A router's bed stands on three legs a side. Their feet need tying together lengthwise, and the side panels need something to screw to.

- Datum: the middle of the bed's length, on the panels' lower screw line; positive towards the front.
- The bed is 2,820 mm long. The legs are each 200 mm wide, centred at 0 and ±1,310 mm; their outer faces lie 30 mm inside the panel's back.
- Panel screws, M5: ±20, ±1,394 and +680 mm.
- On the left side only, a cable tray hangs on M5 screws at 440, −200, −850 and −1,330 mm. Loaded, it weighs 20 kg, centred 100 mm outside the tie; its wall bears on the tie down to 20 mm below the screws.
- The panel's bottom lip turns inward, its top 31.5 mm below the screw line.
- Access is from outside only. Dry workshop; 600 a year.

The 30 mm between legs and panel sets the width: a tube 30 mm wide, laid on the legs' outer faces, brings its own face flush with the panel's back. At 60 mm high it reaches 30 mm below the screw line and clears the lip by 1.5 mm.

It is S235 hollow section, sawn to 2,820 mm, drilled in a jig, welded to all three legs and painted with the bed.

Nobody can hold a nut inside, so the wall itself is tapped. The tray's moment is 200 N × 100 mm = 20 N·m. Over the 20 mm down to its lower edge, that pulls 1,000 N, or 250 N on each of four screws. A 5 mm wall gives M5 six pitches of thread.

All ten holes lie in one face, and the one at 680 mm is repeated at the other end. Turned end for end, the same tie fits the other side, where the four tray holes stay idle behind the panel. One jig then serves both.

CAD program (CadQuery, mm):

```python
"""Side tie. The origin is the tube's middle, on the screw line.
On the left side y runs towards the bed's front and x outward; the names RIGHT and BACK hold for the tie on the right side."""

import cadquery as cq

BED_L, BED_MID = 2820, 1450
TIE_TUBE = (30, 60, 5)
SKIRT_END = BED_L / 2 - 16
SKIRT_LOW_SCREWS = (-SKIRT_END, -20, 20, SKIRT_END)
SKIRT_BAY_SCREW = 680
Y_TRAY_SCREWS = (1010, 1650, 2300, 2780)


def tube(section, length):
    """Cold-formed hollow section, EN 10219."""
    w, h, wall = section
    outer = cq.Workplane("XY").box(w, length, h).edges("|Y").fillet(2 * wall)
    inner = cq.Workplane("XY").box(w - 2 * wall, length, h - 2 * wall).edges("|Y").fillet(wall)
    return outer.cut(inner)


ys = [*SKIRT_LOW_SCREWS, SKIRT_BAY_SCREW, -SKIRT_BAY_SCREW] + [BED_MID - y for y in Y_TRAY_SCREWS]
screw_holes = (
    cq.Workplane("YZ", origin=(TIE_TUBE[0] / 2, 0, 0))
    .pushPoints([(y, 0) for y in ys])
    .circle(5 / 2)
    .extrude(-TIE_TUBE[2])
)

result = tube(TIE_TUBE, BED_L).cut(screw_holes)
```
